The brush head hangs from a hollow square steel beam, 100 × 100 mm with a 4 mm wall. Two 10 mm bracket plates grip it from left and right, and M12 bolts run through plates and beam. Tightened properly, each bolt pulls with about 40 kN, and the beam's thin walls would cave in under that.

Please design something that lets us tighten them fully. The bolts cross the beam at 130 mm spacing, 15 mm above its middle. The holes in the beam can be whatever size you like. Water gets everywhere on this head, so the beam should stay closed. Eight bolts per machine make 240 pieces a year.

The clamping force needs a solid path from plate to plate. A piece of thick steel tube round each bolt gives it one. It is 100 mm long, flush with both faces of the beam, so the brackets bear on tube and beam alike.

I take ordinary 21.3 × 4 mm tube in S355 and saw it to length. The beam gets 21.5 mm holes for it, in both walls. Such tube can measure up to 21.8 mm, so check it first, and if it is over size make the holes 0.2 mm wider than the tube. The 13.3 mm bore clears an M12 bolt. The section is 217 mm², so 40 kN presses it with 184 MPa, about half of yield. The same tube with a 2 mm wall would have 121 mm² and see 330 MPa, too close to yield.

Welded in at both ends, it can't fall into the beam while the bolts are out, and it keeps water from entering at the bolt holes. The length matters most: a short tube would let the walls take the load again. A rolled beam can be up to 1 mm wider or narrower than its nominal 100 mm, so measure it and saw the tubes to that width. Grind the welds flush afterwards, or the brackets will sit on the beads.

The part in CadQuery (millimetres):

```python
"""Crush tube 100."""

import cadquery as cq

CRUSH_D = {12: 21.3, 16: 26.9}
CRUSH_WALL = {12: 4, 16: 5}

bolt = 12
length = 100

result = (
    cq.Workplane("XY")
    .circle(CRUSH_D[bolt] / 2)
    .circle(CRUSH_D[bolt] / 2 - CRUSH_WALL[bolt])
    .extrude(length)
)
```
